A battery tower's control unit needs a recess in its 1.5 mm steel side wall for all outside connections. Here y runs rearward from the tower's middle, which lies 7 mm in front of the steel wall's own, and z from the case's underside.

- Wall opening: y ±140, z 19 to 121.
- Power sockets: M20, at y 55 and 100, z 105, standing 22 mm proud of their panel.
- Data jack 60 × 14 mm at y −78, terminals 32 × 15 mm at y −24 and 13, all at z 108.
- Their board: three clinched standoffs, hole 4.2 mm, at (−118, 111), (−46, 93), (24, 89).
- Earth studs: M6, at y −42 and 121, z 53.
- Top cover: M4 screws at y ±164, 18 mm inside the wall's face, seats at z 129.
- Wall bracket: M4 screw at y 154.2, z 13.
- Tongues 16 mm wide rise behind the wall at y ±170, up to z 27.
- Unmated connectors stay inside the wall's face.
- 2,000 a year.

Everything here is a hole, a thread or a fold, so I make the recess, the wall's stiffening and the cover's seats from one sheet. At 2,000 a year, 2 mm DC01 is punched and bent on standard tools, then welded in and powder coated. The earth studs' seats and all threads are masked and stay bare, as powder would insulate the earth and clog the threads.

The panel lies 35 mm behind the wall's face. The sockets stand 22 mm proud of it and so end 13 mm inside. The pocket is 1 mm larger than the opening on every side, which hides its edges and allows for welding.

Two wings lie against the wall and double it to 3.5 mm where the bracket pulls. A drawn collar gives its M4 screw 3.7 mm of thread. The wings' tops fold inward into ledges at z 129, which take the cover's screws.

Each wing is cut away up to z 29 over 18 mm of width, so the tongues rise freely.

The model, in CadQuery:

```python
"""Connection bay."""

import cadquery as cq

WIDTH = 590
PITCH = 133
X_OUT = WIDTH / 2
T, FRAME_T, RELIEF, SEAM = 1.5, 2, 2, 0.3
THREAD_D = 4
COLLAR_H = 1.7  # as high as the hole's metal gives
X_IN = X_OUT - T
RIM = PITCH - T
WALL_FOOT = 5
LEDGE_X = 268
JOINT_Y = 170
TONGUE_W = 16
TONGUE_H = 17
TONGUE_TIP = 10
TONGUE_PLAY = 2
POST_X = 277
STANDOFF_D = 4.2
BAY = dict(half=140, z0=19, z1=121, depth=35)
BAY_X = X_OUT - BAY["depth"]
OUTPUT_YS = (55, 100)
OUTPUT_Z = 105
OUTPUT_D = 20
TERMINAL_YS = (-24, 13)
TERMINAL_W = 32
TERMINAL_BLOCK_H = 15
PORT_Z = 108
JACK_Y = -78
JACK_W = 60
JACK_H = 14
EARTH_YS, EARTH_Z, EARTH_D = (-42, 121), 53, 6
COVER_SCREW_Y = 164
DIMPLE_H = 2.5
BRACKET_Z = 13
BRACKET_SCREW_Y = 154.2
PORT_BOARD_Y = -46
PORT_BOARD_Z = PORT_Z - 6
PORT_BOARD_HOLES = [(-72, 9), (0, -9), (70, -13)]


def block(x0, x1, y0, y1, z0, z1):
    """A box between its faces."""
    return cq.Workplane("XY", origin=(x0, y0, z0)).box(x1 - x0, y1 - y0, z1 - z0, centered=False)


def collar(plane, origin):
    """A tapped hole's collar, drawn out behind the sheet whose back is at the origin, and the hole through both."""
    wp = cq.Workplane(plane, origin=origin)
    boss = wp.circle((THREAD_D + FRAME_T) / 2).extrude(-COLLAR_H)
    bore = wp.workplane(offset=FRAME_T).circle(THREAD_D / 2).extrude(-FRAME_T - COLLAR_H)
    return boss, bore


def bay_frame():
    """A pocket behind a side wall's opening, with two wings that double the wall and end in ledges."""
    t = FRAME_T
    r_in, r_out = t, 2 * t  # bend radii
    half, z0, z1 = BAY["half"] + 1, BAY["z0"] - 1, BAY["z1"] + 1
    back, wing = BAY_X - t, X_IN - t
    ledge_top = RIM - DIMPLE_H
    root, end, top = half + 2 * t + RELIEF, JOINT_Y + TONGUE_W / 2, ledge_top - 2.5 * t

    # one half of the back, bent into the pocket's side and out again into the wing
    frame = (
        cq.Workplane("XY", origin=(0, 0, z0 + 1.5 * t))
        .moveTo(back, 0)
        .lineTo(back, half + t - r_out)
        .tangentArcPoint((r_out, r_out))
        .lineTo(wing - r_in, half + t)
        .tangentArcPoint((r_in, r_in))
        .lineTo(wing, end)
        .lineTo(X_IN, end)
        .lineTo(X_IN, half + r_out)
        .tangentArcPoint((-r_out, -r_out))
        .lineTo(BAY_X + r_in, half)
        .tangentArcPoint((-r_in, -r_in))
        .lineTo(BAY_X, 0)
        .close()
        .extrude(z1 - z0 - 3 * t)
    )

    # the back, bent into the pocket's floor and roof
    tray = (
        cq.Workplane("XZ")
        .moveTo(X_IN - SEAM, z0 - t)
        .lineTo(back + r_out, z0 - t)
        .tangentArcPoint((-r_out, r_out))
        .lineTo(back, z1 + t - r_out)
        .tangentArcPoint((r_out, r_out))
        .lineTo(X_IN - SEAM, z1 + t)
        .lineTo(X_IN - SEAM, z1)
        .lineTo(BAY_X + r_in, z1)
        .tangentArcPoint((-r_in, -r_in))
        .lineTo(BAY_X, z0 + r_in)
        .tangentArcPoint((r_in, -r_in))
        .lineTo(X_IN - SEAM, z0)
        .close()
        .extrude(-(half - 1.5 * t))
    )
    frame = frame.union(tray)
    for z in (z0 - t, z1):
        frame = frame.union(block(BAY_X + 1.5 * t, X_IN - SEAM, 0, half - SEAM, z, z + t))
    frame = frame.union(block(BAY_X + 1.5 * t, wing - 1.5 * t, half, half + t, z0 - t, z1 + t))

    # wing and ledge
    ledge = (
        cq.Workplane("XZ", origin=(0, root, 0))
        .moveTo(X_IN, top)
        .lineTo(X_IN, ledge_top - r_out)
        .tangentArcPoint((-r_out, r_out))
        .lineTo(LEDGE_X, ledge_top)
        .lineTo(LEDGE_X, ledge_top - t)
        .lineTo(wing - r_in, ledge_top - t)
        .tangentArcPoint((r_in, -r_in))
        .lineTo(wing, top)
        .close()
        .extrude(-(end - root))
    )
    frame = frame.union(block(wing, X_IN, root, end, WALL_FOOT, top)).union(ledge)

    # room for the tongue from below
    frame = frame.cut(block(wing, X_IN, end - TONGUE_W - TONGUE_PLAY, end, 0, TONGUE_H + TONGUE_TIP + 2))

    # tapped holes for the cover and the bracket
    for plane, origin in (
        ("XY", (POST_X, COVER_SCREW_Y, ledge_top - t)),
        ("YZ", (wing, BRACKET_SCREW_Y, BRACKET_Z)),
    ):
        boss, bore = collar(plane, origin)
        frame = frame.union(boss).cut(bore)

    return frame.mirror("XZ", union=True)


def back_holes(d, places):
    return cq.Workplane("YZ", origin=(BAY_X - FRAME_T, 0, 0)).pushPoints(places).circle(d / 2).extrude(FRAME_T)


def back_windows(w, h, places):
    return (
        cq.Workplane("YZ", origin=(BAY_X - FRAME_T, 0, 0))
        .pushPoints(places)
        .rect(w, h)
        .extrude(FRAME_T)
        .edges("|X")
        .fillet(1)
    )


bay = (
    bay_frame()
    .cut(back_holes(OUTPUT_D + 0.5, [(y, OUTPUT_Z) for y in OUTPUT_YS]))
    .cut(back_windows(JACK_W + 1, JACK_H + 1, [(JACK_Y, PORT_Z)]))
    .cut(back_windows(TERMINAL_W + 1, TERMINAL_BLOCK_H + 1, [(y, PORT_Z) for y in TERMINAL_YS]))
    .cut(back_holes(STANDOFF_D, [(PORT_BOARD_Y + u, PORT_BOARD_Z + v) for u, v in PORT_BOARD_HOLES]))
    .cut(back_holes(EARTH_D, [(y, EARTH_Z) for y in EARTH_YS]))
)

result = bay
```
